Background: in a tractor brake, a pull link swings on a stud fixed in the ear of a cast-iron plate.

Taking the ear's face on the link side as datum:
- The ear is 13.5 mm thick, with an 8.5 mm hole countersunk by 0.25 mm.
- An M8 × 1 lock nut, 8 mm high, bears on the far side. The fitter can't hold the stud while tightening it.
- The link is 6.35 mm thick with a 14 mm hole, countersunk by 0.25 mm on the side away from the ear. It must turn freely, slide from 0.5 to 4 mm off the ear, and never come off.
- The link pulls sideways with 5,300 N when close to the ear, and 3,500 N when 4 mm off.
- Up to 200 °C, ungreased.

Forty thousand are needed each year.

The link needs 4 + 6.35 = 10.35 mm of bearing, so the shoulder is 10.5 mm long. At 13.8 mm diameter it leaves 0.2 mm of play. An 18 mm head overlaps the link's hole by 2 mm all round.

Bending is worst with the link far out: 3,500 N × 7.2 mm = 25 Nm. In the 8.5 mm shank that is about 410 MPa, before the clamped shoulder helps. Bolt steel 23MnB4, hardened and tempered to class 10.9, yields at 940 MPa, which leaves room for the nut's preload.

The stepped shape suits cold heading, with the thread rolled and no undercuts. A knurl rolled on the shank stands 0.1 mm proud and bites into the iron, so the stud doesn't turn with the nut.

The full thread starts 11.5 mm below the shoulder, inside the ear, so the nut can clamp. At 24 mm, two full threads pass the nut. Phosphate finishes it.

The part in FreeCAD (millimetres):

```python
"""Stud."""

import FreeCAD as App
import Part
from FreeCAD import Vector

EAR_HOLE_D = 8.5
HEAD_D, HEAD_H, HEAD_R = 18, 3, 1
SHOULDER_D, SHOULDER_L, ROOT_R = 13.8, 10.5, 0.25  # the link turns and slides on it
SHANK_D, SHANK_L = EAR_HOLE_D + 0.015, 10  # its rolled knurl stands 0.1 proud, cuts into the ear and keeps the stud from turning with the nut
THREAD_D, THREAD_PITCH, THREAD_L = 8, 1, 12.5  # M8 x 1
STUD_L = 24  # under the shoulder; two full threads pass the nut's crown
BLANK_D = THREAD_D - 0.65 * THREAD_PITCH


def stud_section(thread_d):
    """Half the stud's section; z = 0 is the face of the shoulder that bears on the ear."""
    top, point = SHOULDER_L + HEAD_H, THREAD_PITCH / 2
    points = [
        (0, -STUD_L), (THREAD_D / 2 - point, -STUD_L), (thread_d / 2, point - STUD_L), (thread_d / 2, THREAD_L - STUD_L),
        (BLANK_D / 2, THREAD_L + point - STUD_L), (SHANK_D / 2, -SHANK_L), (SHANK_D / 2, 0), (SHOULDER_D / 2, 0),
        (SHOULDER_D / 2, SHOULDER_L), (HEAD_D / 2, SHOULDER_L), (HEAD_D / 2, top), (0, top),
    ]
    return Part.Face(Part.makePolygon([Vector(x, 0, z) for x, z in points + points[:1]]))


def is_root_edge(edge):
    """The shank's root under the shoulder, and both edges of the head's underside."""
    z = edge.Curve.Center.z
    return abs(z - SHOULDER_L) < 0.01 or (abs(z) < 0.01 and abs(edge.Curve.Radius - SHANK_D / 2) < 0.01)


def circular_edges(shape):
    return [edge for edge in shape.Edges if isinstance(edge.Curve, Part.Circle)]


stud = stud_section(THREAD_D).revolve(Vector(0, 0, 0), Vector(0, 0, 1), 360)
stud = stud.makeFillet(ROOT_R, [edge for edge in circular_edges(stud) if is_root_edge(edge)])
top_edges = [edge for edge in circular_edges(stud) if abs(edge.Curve.Center.z - SHOULDER_L - HEAD_H) < 0.01]
stud = stud.makeFillet(HEAD_R, top_edges)

result = stud
Part.show(result)
```
